Under the nose of a small drone hangs a camera that tilts from level to straight down. Design the bracket that carries it. Datum: centre line and ground; y rearward, z up, mm.
- Fixing points: four bosses of the body at (±20, -60.5) and (±20, -47), tops at z = 39.2. The screws here and in the stubs' flanges are thread-forming, 1.4 x 4.
- The floor below has an opening 35 wide, y = -70.4 to -48.5.
- Tilt axis: across the craft at y = -64.3, z = 22.6.
- Camera: 22 wide, 5 g, sweeping a 13 mm radius. Its leads need a loop above it.
- It turns on two 5 mm stubs, put in from outside. Each stub's flange is fixed 7.5 above the axis and must resist 20 mN m.
- A satellite receiver, 6 g, with a base 16 mm square, sits on top at y = -49.
- Beside the plate stand two posts, 5.4 across, at (±24, -54), and two lamps, 3.8 across, at x = ±18.2, z = 40.1, whose legs end at y = -68.9. The arms' wires rise at y = -40.5, from x = ±11.8 outward.

One per craft, 60,000 a year.

The two stubs must stay in line or the camera binds, so both bearings belong to one piece: a flat plate with two cheeks hanging from it, moulded in ABS.

The plate is 1.1 mm thick and lies on the four bosses, with an ear round each screw hole. It reaches back far enough to carry the receiver. Its underside is 16.6 mm above the tilt axis, which leaves more than 3 mm over the swinging camera for the leads.

The cheeks pass down through the floor's opening. They are about 3.2 mm thick over all, so that the 1.4 x 4 screw for the stub's flange finds enough thread, and they stand about 0.27 mm clear of the camera at the axis. They widen upward from a round end to the plate, which stiffens them fore and aft; sideways, their rims do. Each has a 5.1 mm bore and a pilot hole 7.5 mm above it. Those holes lie across the draw, so the mould has one slide per cheek.

Solid cheeks with sharp corners at their roots would be three times as thick as the plate. They would cool last, sink and might pull out of square, and 1° of lean takes up the 0.27 mm beside the camera. So the same slides core them from outside, to a 1.2 mm web with 1.1 mm rims round the edge, the bore and the pilot hole. The thickest spot left is about 2 mm, where the rims part above the bore. The round ends have a radius of 3.65 mm, so that one rim serves both bore and edge; at 5.1 mm there would be two, with a 0.35 mm groove between them, too thin for the slide's steel. The cheeks' roots are rounded by 0.3 mm; the plate stands out only 0.4 mm beyond them, which leaves no room for more.

The part in FreeCAD (millimetres):

```python
"""Camera cradle."""

import math
import FreeCAD as App
import Part
from FreeCAD import Vector

WALL = 1.1
ROOT_R = 0.3  # inside corners at the cheeks' roots and in their cores
LEAN = 0.01  # slope of the cheeks and their cores
PILOT = 1.15
CLEAR = 1.65
CRADLE_SCREWS, CRADLE_Z = [(x, y) for x in (-20, 20) for y in (-60.5, -47)], 39.2
TILT_AT = (0, -64.3, 22.6)
TRUNNION_D = 5
CHEEK_X = (11.3, 14.4)
CAP_SCREW_Z = 7.5
YZ = App.Placement(Vector(0, 0, 0), App.Rotation(Vector(1, 1, 1), 120)).toMatrix()  # x to y, y to z, z to x


def belt(wheels, grow=0.0, z=0.0):
    """The outline round circles (x, y, r), anticlockwise; a negative r is a hollow. It is offset outward by grow."""
    ways = [math.atan2(b[1] - a[1], b[0] - a[0]) - math.acos((a[2] - b[2]) / math.dist(a[:2], b[:2]))
            for a, b in zip(wheels, wheels[1:] + wheels[:1])]
    bends = []
    for k, (x, y, r) in enumerate(wheels):
        start, end = ways[k - 1], ways[k]
        turn = (end - start) % math.tau if r >= 0 else -((start - end) % math.tau)
        angles = [start + turn * t for t in (0, 0.5, 1)]
        bends.append([Vector(x + (r + grow) * math.cos(t), y + (r + grow) * math.sin(t), z) for t in angles])
    edges = []
    for bend, onward in zip(bends, bends[1:] + bends[:1]):
        edges.append(Part.Arc(*bend).toShape())
        edges.append(Part.LineSegment(bend[-1], onward[0]).toShape())
    return Part.Wire(edges)


def corners(points):
    """The circles that round an anticlockwise polygon's corners (x, y, r)."""
    wheels = []
    for before, (x, y, r), after in zip(points[-1:] + points, points, points[1:] + points[:1]):
        a, b = (Vector(p[0] - x, p[1] - y, 0).normalize() for p in (before, after))
        centre = Vector(x, y, 0) + (a + b) * (r / abs(a.cross(b).z))
        wheels.append((centre.x, centre.y, math.copysign(r, b.cross(a).z)))
    return wheels


_, y, z = TILT_AT
plate = [(15, -70.6, 1), (15, -63, 0.5), (22.3, -63, 2), (22.3, -58, 2), (17.5, -58, 1),
         (17.5, -49.5, 1), (22.3, -49.5, 2), (22.3, -44.6, 2), (11, -44.6, 1), (11, -39.5, 1.5)]
plate += [(-a, b, r) for a, b, r in plate[::-1]]
cradle = Part.Face(belt(corners(plate), 0, CRADLE_Z)).extrude(Vector(0, 0, WALL))
for a, b in CRADLE_SCREWS:
    cradle = cradle.cut(Part.makeCylinder(CLEAR / 2, WALL + 2, Vector(a, b, CRADLE_Z - 1)))

# the half at +x is finished first, then mirrored
cradle = cradle.common(Part.makeBox(30, 40, WALL + 2, Vector(0, -75, CRADLE_Z - 1)))

# one rim serves both the bore and the cheek's round end; at the top the cheek leaves room for its rounded root on the plate's corner
end = (TRUNNION_D + 0.1) / 2 + WALL
cheek = [(y, z, end), (y + 4.4, CRADLE_Z + 2, 1), (y - 4.4, CRADLE_Z + 2, 1)]
x0, x1 = CHEEK_X[0] - 0.2, CHEEK_X[1] + 0.2
root, tip = CRADLE_Z + 0.5, 15
inset = LEAN * (root - tip)
sides = Part.Face(Part.makePolygon([
    Vector(x0, -80, root), Vector(x1, -80, root), Vector(x1 - inset, -80, tip),
    Vector(x0 + inset, -80, tip), Vector(x0, -80, root)])).extrude(Vector(0, 30, 0))
cheek = Part.Face(belt(cheek)).extrude(Vector(0, 0, 15)).transformed(YZ).common(sides)
cradle = cradle.fuse(cheek).removeSplitter()

roots = [e for e in cradle.Edges
         if e.BoundBox.ZMin > CRADLE_Z - 0.01 and e.BoundBox.ZMax < CRADLE_Z + 0.01
         and x0 - 0.1 < e.CenterOfMass.x < x1 + 0.1 and abs(e.CenterOfMass.y - y) < 5.5]
cradle = cradle.makeFillet(ROOT_R, roots)

# cored from outside to a web, between rims round the edge, the bore and the pilot hole; the core stops 0.1 under the plate
room = [(y - 2.4, z + 3.6, 0.5), (y, z, -end), (y + 2.4, z + 3.6, 0.5),
        (y + 3.55, CRADLE_Z - 0.6, 0.5), (y - 3.55, CRADLE_Z - 0.6, 0.5)]
web = CHEEK_X[0] + WALL
core = Part.makeLoft([belt(room, -LEAN * (16 - web), web), belt(room, 0, 16)], True, True)
rim = PILOT / 2 + WALL
core = core.cut(Part.makeCone(rim + LEAN * 6, rim, 6, Vector(y, z + CAP_SCREW_Z, 11)))
core = core.makeFillet(ROOT_R, [e for e in core.Edges if e.BoundBox.ZMax < web + 0.01])
cradle = cradle.cut(core.transformed(YZ))

cradle = cradle.cut(Part.makeCylinder((TRUNNION_D + 0.1) / 2, 20, Vector(0, y, z), Vector(1, 0, 0)))
cradle = cradle.cut(Part.makeCylinder(PILOT / 2, 20, Vector(0, y, z + CAP_SCREW_Z), Vector(1, 0, 0)))

result = cradle.fuse(cradle.mirror(Vector(0, 0, 0), Vector(1, 0, 0))).removeSplitter()
Part.show(result)
```
